- The job: a light-skinned left ear that carries a real hearing aid and leads its sound to a microphone. Customers handle it daily.
- Datum: canal axis where it crosses the ear's seat on the head; depths run inward.
- Head panel: a pocket with its floor at 4.5 mm depth, reaching about 12 mm ahead of the axis, 19 behind, 29 above and 23 below. The head's skin lies up to 5 mm outside the datum, so the pocket is up to 9.5 mm deep. An 18.3 mm hole goes on inward.
- Microphone side: a smooth flat ring, 18 mm outside and 7.5 mm inside, faces outward at 12.5 mm depth. The ear must seal on it with a few newtons.
- Inside the ear: a stiff plate from 0 to 3 mm depth, with a 14 mm hole on the axis, eight 4 mm holes, and two 8 mm studs 19.5 mm above and 16 mm below. The studs pass through holes in the pocket's floor and snap into the microphone side, which holds the ear.
- Aids: soft 8 mm tips, earmoulds, and bodies that hang behind the ear.
- Stands out no more than 28 mm. 150 a year.

Tips and earmoulds must seat as on a patient, so the ear is soft silicone, pigmented light peach and moulded directly round the stiff plate. Silicone fills the eight holes and wraps the rim by 1.5 mm, so a pull on the ear does not peel it off.

The canal is 7.5 mm wide, which squeezes an 8 mm tip. It opens to an oval of 10 × 11 mm that bends back into the concha. Behind that bend it is straight, so the mould's pin can be drawn.

Tragus, antitragus and lower crus overhang the concha and hold an earmould in. Between them the wall stands upright, which lets the ear strip off its mould.

An 18 mm stem runs to 13.5 mm depth, 1 mm past the sealing ring. That squeeze gives an estimated 4 N, to be tested, and the bevelled end enters easily. The root follows the pocket's outline, so the ear cannot turn.

CAD program (CadQuery, mm):

```python
"""Left ear. The origin is the brief's datum; y points up and z outward, so depths are negative.
It is drawn as a right ear, with x forward, and mirrored at the end."""

import cadquery as cq
from math import cos, exp, pi, sqrt, tanh

EAR_RIBS = [  # x, y of the concha's lip, and how far it overhangs; x, y, z of the outline; x, y of the root
    (0.6, -6.5, 1.4, 12.3, -8, 7.5, 11.8, -8), (-0.6, -2.8, 5, 11.2, -1.5, 7.5, 10.7, -1.5), (0.2, 1.5, 3.8, 9.5, 4.5, 7.5, 9, 4.5),
    (0.8, 5.3, 0, 8, 10.5, 7.5, 7.5, 10.5), (-0.3, 7.5, 0, 7, 19, 7.5, 6.5, 18.5), (-2, 9.3, 0, 4, 24.5, 7.5, 3.5, 24),
    (-3.2, 11.5, 0, -1, 27.5, 8, -1.2, 27), (-4.2, 13, 0, -5.5, 31.3, 10, -4.8, 28.3), (-5.7, 11.7, 1.2, -10.5, 33.2, 12.3, -8.5, 28.7),
    (-7.5, 10, 1.3, -16, 31.6, 15, -12, 26), (-10, 8, 0, -22, 26, 17.5, -15, 20.5), (-12.3, 5.5, 0, -26.5, 17.5, 18.5, -17.5, 13),
    (-13.8, 2.3, 0, -28.5, 8, 17.5, -19, 6), (-14.3, -1.3, 0, -28, -2, 15.5, -19, -2), (-13.5, -5, 0, -25.3, -11, 14.5, -17.5, -9),
    (-11.7, -8.2, 0, -20.5, -19, 13, -14.5, -15), (-8.8, -8.6, 1.7, -15, -24.8, 12, -11, -19), (-6, -9.2, 2.2, -9.5, -29.3, 11, -7, -21.5),
    (-3.4, -12, 0, -3.5, -31, 10, -3, -22.5), (-0.8, -14.8, 0, 1.8, -29.3, 9, 0.5, -22.5), (1.2, -14.8, 0, 4.5, -24.8, 8, 3.8, -22.3),
    (2, -12.5, 0, 7.8, -21.5, 7.5, 7.2, -20.7), (1.7, -9.5, 0, 11.2, -15.5, 7.5, 10.7, -15.2),
]
EAR_ROLL, LIP_ROLL, ROOT_H = 3, 1.6, 4.5  # radii of the rolled rim and of the concha's lip; height of the root that sits in the panel
EAR_BACK = [(0.98, 0.88), (0.92, 0.76), (0.82, 0.68), (0.68, 0.64), (0.53, 0.6), (0.43, 0.52), (0.37, 0.42), (0.28, 0.31), (0.14, 0.22), (0.04, 0.11), (0, 0)]  # share of the flare, of the height
EAR_BULGE = (-5, 12, 1.5)  # the concha shows on the ear's back: y, half height, rise
EAR_FOLDS = {  # crests and hollows outside the concha: x, y, z
    "helix": [(-1.2, 8.5, 9.8), (-2, 14, 11), (-2.2, 19, 11.5), (-3.3, 24.5, 12.7), (-5.5, 29, 14.8), (-9.5, 31.2, 17.3), (-15.5, 28.5, 20.3), (-20.5, 22.5, 22.3), (-23.7, 14, 22.7), (-25.7, 5, 21.5), (-25.3, -2.5, 19.5), (-22.5, -11, 17.5), (-17, -19.5, 15.7), (-9, -26, 14.3), (-2, -26.5, 12.7)],
    "scapha": [(-7.5, 27.3, 10.5), (-11, 26.7, 12.3), (-15, 24, 14.3), (-18.3, 18.5, 15.5), (-20.5, 12, 16), (-22, 4, 16), (-21.5, -3, 16.2), (-19, -10, 15.7), (-14, -14.5, 15), (-8.5, -18.5, 14), (-3, -21.5, 12), (3, -22.5, 10.3)],
    "antihelix": [(-2.5, -16, 12.3), (-5, -12.5, 14.8), (-8, -10.3, 16.5), (-12.5, -10, 16.5), (-16, -5, 17.7), (-17.3, 2, 18.2), (-16, 9, 17.7), (-13.5, 16, 16), (-11, 22.5, 13.7)],
    "lower crus": [(-12.5, 8, 16), (-9, 11, 13.8), (-5.3, 14, 10.5)],
    "triangular fossa": [(-6.5, 17, 10.7), (-5.7, 20.5, 9.3), (-6.3, 24, 9.5)],
    "tragus": [(2.3, 7, 10.2), (1.7, 2, 12.3), (0.8, -3, 13.3), (2.5, -9, 12), (3, -14, 11), (1, -17.5, 11.2)],
    "flank of the tragus": [(4, 7.5, 10.2), (4.3, 2, 11.5), (4.3, -3.5, 12.2), (5.3, -9, 11.2), (5, -17, 10.5)],
    "pad": [(1.5, 23.5, 10.5), (3.5, 18, 10.3), (5.7, 10, 9.8), (7.3, 1, 10.6), (8.3, -8, 10.4), (7.5, -16, 9.7)],
}
CONCHA_FLOOR = {
    "cymba": [(-4.8, 12, 4.5), (-7.5, 8.5, 3.7), (-11.5, 5, 3.5), (-15, 1, 4.5)],
    "crus of the helix": [(-0.7, 8, 8.7), (-3.7, 5.7, 8.2), (-7.3, 2.3, 7.2), (-12.5, -2.3, 5.7)],
    "cavum": [(3, 4, 3), (-1, 2, 1.7), (-4.8, -2, 1.7), (-9, -5, 2.3), (-11.5, -8, 4), (-7, -9.5, 5), (-1.5, -7.5, 2.2), (3, -4, 2)],
    "notch": [(-4, -12.5, 5.5), (0, -12.5, 4.5), (2, -10, 3.5)],
}
CONCHA_WALL = [(0.05, 0.2), (0, 0.35), (0.1, 0.52), (0.4, 0.7), (0.85, 0.87)]  # share of the overhang, of the height
CANAL_MOUTH = [(3.2, 3.2, 0, 0, -3.5), (3.9, 4.1, -0.1, -0.2, -1.8), (4.4, 4.8, -0.3, -0.6, 0), (5, 5.5, -0.7, -1.2, 1.5)]  # it widens to an upright oval and bends back into the concha: half axes, x, y, z
ROOT_SUNK = 4.5  # the floor of the panel's pocket, on which the root lies
STEM_D = 18
STEM_L = 13.5
STEM_TIP = 1.5
CANAL_D, CANAL_TOP = 7.5, -1.5  # takes real ear tips; straight behind its first bend, so that its pin can be drawn
CARRIER_T, CARRIER_COVER, CARRIER_HOLE = 3, 1.5, 14  # a stiff plate in the root, the silicone round its rim, and the way for the canal
KEY_D, CARRIER_KEYS = 4, [(-7.5, 22.5), (-9.5, 16), (-2.5, 11.5), (-12, 9), (-12.5, 1.5), (-11, -6), (-7.5, -12.5), (5.5, -9.5)]  # the silicone runs through these
EAR_STUDS, COLLAR_D, COLLAR_END = (19.5, -16), 8, 6  # y of the two snap studs; their collars centre the ear in the panel


def fair(points, closed=False):
    """The fair cubic curve through points, as a function of a point's (fractional) number."""
    n, poles = len(points), [tuple(p) for p in points]
    for _ in range(25):
        poles = [tuple((6 * p - a - b) / 4 for p, a, b in zip(points[k], poles[k - 1], poles[(k + 1) % n])) if closed or 0 < k < n - 1 else poles[k] for k in range(n)]
    beyond = lambda end, inner: tuple(2 * a - b for a, b in zip(end, inner))
    poles = [poles[-1], *poles, *poles[:2]] if closed else [beyond(*poles[:2]), *poles, beyond(poles[-1], poles[-2])]

    def at(t):
        t = t % n if closed else t
        k = min(max(int(t), 0), len(poles) - 4)
        t -= k
        w = ((1 - t) ** 3, 3 * t**3 - 6 * t * t + 4, -3 * t**3 + 3 * t * t + 3 * t + 1, t**3)
        return tuple((w[0] * a + w[1] * b + w[2] * c + w[3] * d) / 6 for a, b, c, d in zip(*poles[k:k + 4]))
    return at


def spaced(first, counts):
    """Numbers from first on, with counts[k] even steps in the k-th whole one."""
    return [first + k + j / n for k, n in enumerate(counts) for j in range(n)] + [first + len(counts)]


def sampled(points, each):
    """Points along the fair curve through the given ones."""
    return list(map(fair(points), spaced(0, [each] * (len(points) - 1))))


def bell(a, b=0):
    return exp(-a * a - b * b)


def step(a):
    return (1 + tanh(a)) / 2


def ring(points):
    """A closed spline through points."""
    points = list(points)
    return cq.Wire.assembleEdges([cq.Edge.makeSpline(points, periodic=True, parameters=list(range(len(points) + 1)))])


def relief(lines, soft):
    """The height of a smooth surface through lines of crests and hollows, as a function of x and y."""
    spots = [p for line in lines.values() for p in sampled(line, 6)]

    def height(p):
        x, y = p.x, p.y
        weights = [((x - a) ** 2 + (y - b) ** 2 + soft) ** -3.5 for a, b, _ in spots]
        return sum(w * spot[2] for w, spot in zip(weights, spots)) / sum(weights)
    return height


def evenly(points, count):
    """count points at even steps along a chain, from its start to one step short of its end."""
    run = [0]
    for a, b in zip(points, points[1:]):
        run.append(run[-1] + (b - a).Length)
    spots = []
    for j in range(count):
        s = run[-1] * j / count
        k = sum(r <= s for r in run) - 1
        spots.append(points[k] + (points[k + 1] - points[k]) * ((s - run[k]) / (run[k + 1] - run[k])))
    return spots


def rounded(points, passes):
    for _ in range(passes):
        points = [points[0], *((a + b * 2 + c) * 0.25 for a, b, c in zip(points, points[1:], points[2:])), points[-1]]
    return points


def ear_rings():
    """Rings from the canal through its mouth, over the concha's floor, up under its lip, out to the rim, and back to the root."""
    top, floor, lifted = relief(EAR_FOLDS, 5), relief(CONCHA_FLOOR, 9), lambda p, z: cq.Vector(p.x, p.y, z)
    rows = list(map(fair(EAR_RIBS, closed=True), spaced(0, [5] * len(EAR_RIBS))[:-1]))
    lips, edges = [cq.Vector(row[:2]) for row in rows], [cq.Vector(row[3:5]) for row in rows]
    bellies = [lip + (edge - lip).normalized() * row[2] for lip, edge, row in zip(lips, edges, rows)]
    ribs = []
    for k, (row, lip, edge, belly) in enumerate(zip(rows, lips, edges, bellies)):
        z, root, way, reach = row[5], cq.Vector(row[6:]), (edge - lip).normalized(), (edge - lip).Length
        # the mouth, and the floor from there to the foot of the wall
        out = sum((bellies[(k + j) % len(rows)].normalized() for j in range(-9, 10)), cq.Vector()).normalized()
        mouth = [cq.Vector(x + a * out.x, y + b * out.y, high) for a, b, x, y, high in sampled(CANAL_MOUTH, 2)]
        free = max(belly.Length - lifted(mouth[-1], 0).Length, 0)
        ground = [mouth[-1] + (belly - mouth[-1]) * (j / 8 * free / (free + 1.5)) for j in range(1, 9)]
        ground = [lifted(p, floor(p) + (mouth[-1].z - floor(p)) * bell(j * free / 8 / 1.5)) for j, p in enumerate(ground, 1)]
        # the wall leans in over the floor
        low = ground[-1].z
        high = max(top(lip + way * LIP_ROLL) - LIP_ROLL, low + 0.3)
        wall = [lifted(belly + (lip - belly) * share, low + (high - low) * up) for share, up in CONCHA_WALL]
        # the folds, rolled down to the lip and to the rim
        folds = []
        for j in range(51):
            at = reach * (1 - cos(j * pi / 50)) / 2
            inner, outer = (sqrt(1 - max(1 - inset / r, 0) ** 2) for inset, r in ((at, LIP_ROLL), (reach - at, EAR_ROLL)))
            p = lip + way * at
            folds.append(lifted(p, z + (high + (top(p) - high) * inner - z) * outer))
        back = [lifted(root + (edge - root) * flare, ROOT_H + (z - ROOT_H) * up) for flare, up in EAR_BACK]
        bulge_y, bulge_half, bulge = EAR_BULGE
        back = [p + way * (bulge * bell((root.y - bulge_y) / bulge_half, (up - 0.3) / 0.22) * step(-root.x / 3 - 2)) for p, (_, up) in zip(back, EAR_BACK)]
        front = rounded(mouth[-2:-1] + evenly([mouth[-1], *ground, *wall, folds[0]], 26) + evenly(folds, 36), 1)
        ribs.append([*mouth[:-2], *front, folds[-1], *back, *(lifted(root, ROOT_H - (ROOT_H + ROOT_SUNK) * j / 12) for j in range(1, 13))])
    return [rounded([points[-1], *points, points[0]], 1)[1:-1] for points in zip(*ribs)]


def ear_root(more):
    """The outline of the ear's root, grown by more."""
    root = [cq.Vector(row[6:]) for row in EAR_RIBS]
    outward = [(b - a).normalized().cross(cq.Vector(0, 0, 1)) for a, b in zip(root[-1:] + root[:-1], root[1:] + root[:1])]
    return ring([p + n * more for p, n in zip(root, outward)])


def carrier_body():
    """The part of the right ear's carrier that lies in the silicone."""
    return (
        cq.Workplane("XY")
        .newObject([ear_root(-CARRIER_COVER)])
        .toPending()
        .extrude(-CARRIER_T)
        .pushPoints([(0, 0)])
        .circle(CARRIER_HOLE / 2)
        .cutBlind(-CARRIER_T)
        .pushPoints(CARRIER_KEYS)
        .circle(KEY_D / 2)
        .cutBlind(-CARRIER_T)
        .pushPoints([(0, y) for y in EAR_STUDS])
        .circle(COLLAR_D / 2)
        .extrude(-COLLAR_END)
    )


def ear_body():
    """The right ear with its stem and canal, and no room yet for the carrier."""
    shell = cq.Solid.makeLoft([ring(points) for points in ear_rings()])
    stem_end = cq.Workplane("XY", origin=(0, 0, -STEM_L))
    stem = stem_end.circle(STEM_D / 2).extrude(STEM_L + 0.5 - ROOT_SUNK).faces("<Z").chamfer(STEM_TIP)
    canal = cq.Workplane("XY", origin=(0, 0, -STEM_L)).circle(CANAL_D / 2).extrude(STEM_L + CANAL_TOP)
    return cq.Workplane(obj=shell).union(stem).cut(canal)


result = ear_body().cut(carrier_body()).mirror("YZ")
```
